The ball of a prosthetic thumb is a hollow cover in two halves, carried on a metal bracket that swings 90° into the palm, from 3° below level; this is the half below the swing axis. From that axis, x outward, y toward the fingers, z up: the halves meet at z 0. The bracket's underside is at z −7.6, with M2 threads at (13.8, 6) and (13.8, −1.5). A fixed frame edge runs along the axis, 11.5 mm inboard, and reaches 9 mm below it. The fixed swing drive, 11.4 mm wide and centred on y 0, leaves inboard when the thumb is open, and through the cover's floor when it has swung in; its foot then reaches x 3.5. The palm's opening runs from y −11.4 to 17.4. The thumb bends about an upright axis at (21, 11), and its own cover starts 8 mm beyond, at 46° to the swing axis. Only touch and sweat load it; 300 a year are wanted.

The frame edge governs the shape. Inboard, the shell is round about the swing axis with a radius of 10.3 mm, and its floor there is flat at the same depth. So it passes the edge with 1.2 mm to spare until the floor stands upright. The last 3° of the swing lean the floor toward the edge's foot, and leave 11.5 cos 3° − 9 sin 3° − 10.3 = 0.7 mm there.

It is 28 mm long at its drum, from y −11 to 17, and clears the palm's opening by 0.4 mm at each end. Toward the thumb it ends square, 7.5 mm beyond the bending axis. That leaves 0.5 mm to the thumb's cover, with a round cheek of 7.5 mm about the axis.

A slot 12.4 mm wide runs through the floor from the inboard side to x 4.2, so the drive can pass out below.

Double curves, an undercut skin and 300 pieces a year suit sintered PA12, painted, with 1.2 mm walls. Two screws hold it to the bracket, their heads sunk in 4.5 mm wells on 1.2 mm of floor. A peg of 2 × 3 mm on the rim lines it up with the other half.

The part in build123d (millimetres):

```python
"""Lower thenar shell."""

import math
from bisect import bisect
from functools import cache
from itertools import accumulate
from build123d import *

ALONG = Plane.YZ.location  # for pieces whose axis runs along it
OVER = Rot(180, 0, 0)
UP, DOWN = (Align.CENTER, Align.CENTER, Align.MIN), (Align.CENTER, Align.CENTER, Align.MAX)
THENAR_ROWS = ((-23, -6, 6.5, -3, 6.5, 2.6, 2.6, 2), (-16, -9.7, 10.5, -7, 13.5, 2.8, 3, 3), (-8, -11, 12, -12, 18.7, 2.7, 3, 4.5),
               (0, -11, 12, -15, 20, 2.6, 3, 6), (8, -11, 12, -15, 20, 2.6, 3, 6))  # the thumb's skin runs on into the ball of the thumb
LID_R = 5.7
FORK_HALF = 7.6
SWING_AT = (30, -18, -13.5)
SWING_OPEN = 3
BEND_AT = (21, 11)
BEND_OPEN = 46
THENAR_WALL = 1.2
THENAR_GAP = 0.5
CHEEK_R = 7.5
FRONT_WALL_END = 13.5
DRUM_R = 19.5
DRUM_ENDS = (-11, 17)
DRUM_CORNERS = (8, 5.5)
BELLY_R = 10.3
BELLY_EDGE = 2.5
BELLY_LIP = 4.2
THENAR_TAPS, THENAR_SEAT, THENAR_PEG, PEG_D, PEG_LENGTH, PEG_BOSS, BOSS_R = ((13.8, 6), (13.8, -1.5)), 8.8, (3, 13.6), 2, 3, 2.5, 3.4
SADDLE, SADDLE_SIZE, SADDLE_BORE = Pos(13, -2.5, FORK_HALF) * Rot(0, 0, 45), (3, 5), 2.2  # a rib in the upper half, which holds the thumb's cable down
SWING = Pos(SWING_AT) * Rot(0, 0, -90)
CARRIER = SWING * Rot(0, SWING_OPEN, 0)
THUMB = CARRIER * Pos(*BEND_AT) * Rot(0, 0, 90 - BEND_OPEN) * Rot(90, 0, 0)


def polar(r, angle, centre=(0, 0)):
    return (centre[0] + r * math.cos(math.radians(angle)), centre[1] + r * math.sin(math.radians(angle)))


CLOSING = [math.radians(a) for a in (20, 38, 54, 68, 78, 85)]  # latitudes of a dome's sections


def smooth(t):
    t = min(max(t, 0), 1)
    return t * t * (3 - 2 * t)


def row_at(rows, x):
    """The row at x, on curves that pass through the given rows and never overshoot them."""
    rates = [[(v - u) / (b[0] - a[0]) for u, v in zip(a, b)] for a, b in zip(rows, rows[1:])]
    slopes = [rates[0], *([2 * p * q / (p + q) if p * q > 0 else 0 for p, q in zip(a, b)] for a, b in zip(rates, rates[1:])), rates[-1]]
    k = min(max(bisect([r[0] for r in rows], x) - 1, 0), len(rows) - 2)
    h = rows[k + 1][0] - rows[k][0]
    t = (x - rows[k][0]) / h
    return [(1 + 2 * t) * (1 - t) ** 2 * a + t * (1 - t) ** 2 * h * p + t * t * (3 - 2 * t) * b + t * t * (t - 1) * h * q
            for a, b, p, q in zip(rows[k], rows[k + 1], slopes[k], slopes[k + 1])]


def arch(row, side, count):
    """Evenly spaced points on the upper (1) or lower (-1) half of a row's section, anticlockwise about X."""
    x, y0, y1, z0, z1, above, below, mid = row[:8]
    high, power = (z1 - mid, 2 / above) if side > 0 else (z0 - mid, 2 / below)
    turns = [math.pi * smooth(k / 100) / 2 for k in range(101)]
    quarter = [(math.cos(t) ** power if k < 100 else 0, math.sin(t) ** power) for k, t in enumerate(turns)]
    fine = [((y0 + y1 + side * (y1 - y0) * c) / 2, mid + high * s) for c, s in quarter + [(-c, s) for c, s in quarter[-2::-1]]]
    run = [0, *accumulate(map(math.dist, fine, fine[1:]))]
    spots = [(bisect(run, s := run[-1] * k / count) - 1, s) for k in range(count)]
    return [Vector(x, *(a + (b - a) * (s - run[i]) / (run[i + 1] - run[i]) for a, b in zip(fine[i], fine[i + 1]))) for i, s in spots]


def hoop(ring):
    return Wire([Edge.make_spline(ring, periodic=True, parameters=list(range(len(ring) + 1)))])


def through(rings):
    """A smooth solid through closed rings of points."""
    return Solid.make_loft([hoop(ring) for ring in rings])


@cache
def body(rows, wall=0.0, start=None, end=None, dome=0.0, root=0.0, count=12):
    """A smooth solid along X through rows, smaller by wall all round; dome and root close its far and near end over that depth."""
    start, end = rows[0][0] if start is None else start, rows[-1][0] if end is None else end
    stations = [(start + root + (end - dome - start - root) * k / count, 1) for k in range(count + 1)]
    stations = [(start + root * (1 - math.sin(a)), math.cos(a)) for a in CLOSING[::-1] if root] + stations
    stations += [(end - dome * (1 - math.sin(a)), math.cos(a)) for a in CLOSING if dome]
    rings = []
    for x, size in stations:
        _, y0, y1, z0, z1, above, below, mid = row_at(rows, x)
        row, centre = (x, y0 + wall, y1 - wall, z0 + wall, z1 - wall, above, below, mid), Vector(x, (y0 + y1) / 2, mid)
        ring = [centre + (p - centre) * size for p in arch(row, -1, 14) + arch(row, 1, 14)]
        rings.append(ring[7:] + ring[:7])
    return through(rings)


def span(x0, x1, y0, y1, r=0):
    with BuildSketch() as outline:
        with Locations(((x0 + x1) / 2, (y0 + y1) / 2)):
            RectangleRounded(x1 - x0, y1 - y0, r) if r else Rectangle(x1 - x0, y1 - y0)
    return outline.sketch


def cornered(*corners):
    """An outline through corners (x, y) or (x, y, radius), given anticlockwise."""
    with BuildSketch() as outline:
        Polygon(*[c[:2] for c in corners], align=None)
        for x, y, r in (c for c in corners if len(c) > 2):
            fillet(outline.vertices().sort_by_distance((x, y, 0))[0], r)
    return outline.sketch


def oval(size, more=0.0, rotation=0):
    with BuildSketch() as outline:
        SlotOverall(size[0] + 2 * more, size[1] + 2 * more, rotation=rotation)
    return outline.sketch


def thenar_screws(height=THENAR_SEAT):
    """One screw holds the upper shell on the carrier, and two the lower one."""
    return [Pos(*THENAR_TAPS[0], height), *[Pos(x, y, -height) * OVER for x, y in THENAR_TAPS]]


def drum(wall=0.0):
    """Full above the carrier, where it shuts the palm as the thumb swings in; flat below, where it passes the fixed frame's edge."""
    (rear, front), r = DRUM_ENDS, DRUM_R - wall
    with BuildPart() as form:
        revolve(cornered((0, rear + wall), (0, front - wall), (-r, front - wall, DRUM_CORNERS[1] - wall), (-r, rear + wall, DRUM_CORNERS[0] - wall)), Axis.Y)
        belly = cornered((wall - BELLY_R, 0), (wall - BELLY_R, wall - BELLY_R, BELLY_R - wall - 0.01), (2 * r, wall - BELLY_R), (2 * r, 2 * r), (-2 * r, 2 * r), (-2 * r, 0))
        extrude(Plane.XZ * belly, 2 * front, both=True, mode=Mode.INTERSECT)
        fillet([edge for edge in form.edges().filter_by_position(Axis.Z, -BELLY_R - 1, -BELLY_R / 2) if edge.length < front], BELLY_EDGE - wall)
    return form.part


def thenar_plan():
    """It ends square behind the thumb's cover, and in a round cheek about the bending axis."""
    way, r, front = 90 - BEND_OPEN, CHEEK_R, DRUM_ENDS[1]
    mouth = polar(r, way, BEND_AT)
    with BuildSketch() as outline:
        add(cornered((-DRUM_R - 1, front), (-DRUM_R - 1, -2 * DRUM_R), polar(2 * DRUM_R, way - 90, mouth), mouth, (BEND_AT[0], front)))
        with Locations(BEND_AT):
            Circle(r)
    return outline.sketch


@cache
def whole_thenar():
    """Both shells of the ball of the thumb, before they are parted."""
    along, wall, front = CARRIER.inverse() * THUMB, THENAR_WALL, DRUM_ENDS[1]
    with BuildPart() as room:
        add(along * body(THENAR_ROWS, wall, start=THENAR_ROWS[0][0] + wall, end=THENAR_ROWS[-1][0] + 1))
        extrude(span(-DRUM_R, FRONT_WALL_END, front - wall, 2 * front), DRUM_R, both=True, mode=Mode.SUBTRACT)  # beyond the front wall the bending drive turns between the cheeks
        add(drum(wall))
        with Locations(*thenar_screws(FORK_HALF)):
            Cylinder(BOSS_R, DRUM_R, align=UP, mode=Mode.SUBTRACT)
        with BuildSketch(SADDLE * ALONG):
            add(span(-SADDLE_SIZE[1] / 2, SADDLE_SIZE[1] / 2, 0, DRUM_R))
            add(oval((2 * SADDLE_BORE, SADDLE_BORE), 0, 90), mode=Mode.SUBTRACT)
        extrude(amount=SADDLE_SIZE[0] / 2, both=True, mode=Mode.SUBTRACT)
        extrude(Pos(*THENAR_PEG) * span(-PEG_BOSS, PEG_BOSS, -PEG_BOSS, front, PEG_BOSS - 0.5), PEG_LENGTH, both=True, mode=Mode.SUBTRACT)
    with BuildPart() as ball:
        add(along * body(THENAR_ROWS))
        extrude(thenar_plan(), DRUM_R, both=True, mode=Mode.INTERSECT)
        add(drum())
        add(room.part, mode=Mode.SUBTRACT)
        with Locations(*thenar_screws()):
            Cylinder(4.5 / 2, DRUM_R, align=UP, mode=Mode.SUBTRACT)
            Cylinder(2.4 / 2, 2 * wall, align=DOWN, mode=Mode.SUBTRACT)
    return ball.part


half = LID_R + THENAR_GAP
with BuildPart() as shell:
    add(whole_thenar())
    split(bisect_by=Plane.XY, keep=Keep.BOTTOM)
    extrude(span(-DRUM_R, BELLY_LIP, -half, half, 1.5), -DRUM_R, mode=Mode.SUBTRACT)  # slot for the swing drive
    with Locations(THENAR_PEG):
        Cylinder(PEG_D / 2, PEG_LENGTH, align=UP)
    chamfer(shell.edges().group_by(Axis.Z)[-1], 0.4)

result = shell.part
```
